Two frame plates of a spraying drone lie 50 mm apart, and this part holds them apart beside the tank while carrying the main cables past it. Measured from the frame's centre, four 8 mm pillars stand through it at x = 138, y = ±38 and ±98. It fits between the tank's rubber edging at x = 130.5 and an arm block at x = 170, and must end short of another frame member at y = 126. A pair of 9 mm battery leads and several thinner ones run through from end to end; the side arm's leads join them at y = 0 from outboard, with plugs 25 mm across. We need 600 a year.

The part is a spacer and a cable duct at once, so a closed box section does both jobs: 30 × 50 mm with 1.5 mm walls, in 6063-T6. It is sawn to 220 mm, drilled in a jig and anodised.

The 8.2 mm pillar holes sit 8 mm inboard of the section's middle. That leaves a clear lane about 17 mm wide and 47 mm high along the outboard side for the cables. The screws clamp the pillars, so the thin walls aren't crushed.

A 30 mm port in the outboard wall lets the side arm's plugs through with a 1 mm grommet lining it. In a 50 mm wall it still leaves 10 mm of metal above and below.

The model, in FreeCAD:

```python
"""Side rail, as it stands on the right. The origin is the rail's own middle, at x = 146 from the frame's centre; +x points outboard."""

import FreeCAD as App
import Part
from FreeCAD import Vector

FRAME_GAP = 50
BOX_WALL, BOX_CORNER = 1.5, 2
RAIL_W = 30
RAIL_LENGTH = 220
RAIL_PORT = 30
RAIL_BOLTS = [(-8, y) for y in (-98, -38, 38, 98)]  # near the inner wall, to leave the cables room
PILLAR_HOLE = 8.2


def rounded_bar(width, height, length, radius):
    """A bar along y, centred on the origin, with its long edges rounded."""
    bar = Part.makeBox(width, length, height, Vector(-width / 2, -length / 2, -height / 2))
    return bar.makeFillet(radius, [e for e in bar.Edges if e.BoundBox.YLength > length / 2])


def box_section(width, length):
    outer = rounded_bar(width, FRAME_GAP, length, BOX_CORNER)
    inner = rounded_bar(width - 2 * BOX_WALL, FRAME_GAP - 2 * BOX_WALL, length + 2, BOX_CORNER - BOX_WALL)
    return outer.cut(inner)


rail = box_section(RAIL_W, RAIL_LENGTH)
holes = [
    Part.makeCylinder(PILLAR_HOLE / 2, FRAME_GAP + 2, Vector(x, y, -FRAME_GAP / 2 - 1))
    for x, y in RAIL_BOLTS
]
# the side arm's leads enter here
port = Part.makeCylinder(RAIL_PORT / 2, 2 * BOX_WALL, Vector(RAIL_W / 2 - 2 * BOX_WALL, 0, 0), Vector(1, 0, 0))
rail = rail.cut(holes + [port])

result = rail
Part.show(result)
```
